A swinging jib turns in a bearing housing at the head of a steel column. This part finishes the column's top and carries that housing. Heights are from the pipe's end face.

- Below: a steel pipe, 219 mm outside with a 4.5 mm wall, to which the part is joined for good.
- Through it: the housing's tube, 135 mm outside, which hangs down inside the pipe. It must sit within 0.5 mm of the pipe's axis and lift out for service.
- On top: the housing's flat flange, 219 mm outside, held by five M12 screws equally spaced on a 180 mm circle. The screws reach 18.9 mm below the flange.
- Load: a tilting moment of up to 7.4 kN m from any direction.
- Outdoor use, painted surroundings.
- 300 a year.

The ring has to weld to the pipe and hold five loaded threads, so it is S355, 20 mm thick, turned from a plate blank. The moment pulls the worst screw with about 4 × 7.4 kN m / (5 × 0.18 m) = 33 kN. The 18.9 mm of thread, over one and a half diameters, carries that.

The outside matches the pipe at 219 mm. That leaves the weld no corner for a fillet, and a square edge would give it no groove either. So the ring's lower outer edge has a 3.5 mm chamfer at 45°. Filled, this joins 3.5 mm of the pipe's 4.5 mm wall, and the moment stresses the weld with about 60 MPa, which S355 carries.

The bore is 135.6 mm, so the housing can stand at most 0.3 mm off the ring's centre and still lifts out. That leaves 0.2 mm between the ring's centre and the pipe's axis. Nothing on the ring centres it there, so a jig must hold it to that while it is welded. A 1 mm chamfer at each end of the bore leads it in.

The M12 holes go right through, which makes them easy to drill and tap. They leave 13.5 mm of steel to the outside, 10 mm at the weld's groove, and 16 mm to the bore, and come out 9 mm inside the pipe's wall, clear of it.

The model, in CadQuery:

```python
"""Top ring."""

import cadquery as cq

LEAD_IN = 1
COLUMN_D = 219
HEAD_T = 20
WELD_BEVEL = 3.5  # groove for the weld to the pipe
HEAD_PCD, HEAD_SCREWS = 180, 5
HOUSING_D = 135
TOP_RING_BORE = HOUSING_D + 0.6


def head_plate_points(bore, top_chamfer):
    r, b = COLUMN_D / 2, bore / 2
    return [(b + LEAD_IN, 0), (r - WELD_BEVEL, 0), (r, WELD_BEVEL), (r, HEAD_T), (b + top_chamfer, HEAD_T), (b, HEAD_T - top_chamfer), (b, LEAD_IN)]


ring = (
    cq.Workplane("XZ")
    .polyline(head_plate_points(TOP_RING_BORE, LEAD_IN))
    .close()
    .revolve(360, (0, 0), (0, 1))  # pilots the bearing housing
    .faces(">Z")
    .workplane(origin=(0, 0, HEAD_T))
    .polarArray(HEAD_PCD / 2, 180 / HEAD_SCREWS, 360, HEAD_SCREWS)
    .hole(12)  # M12
)

result = ring
```
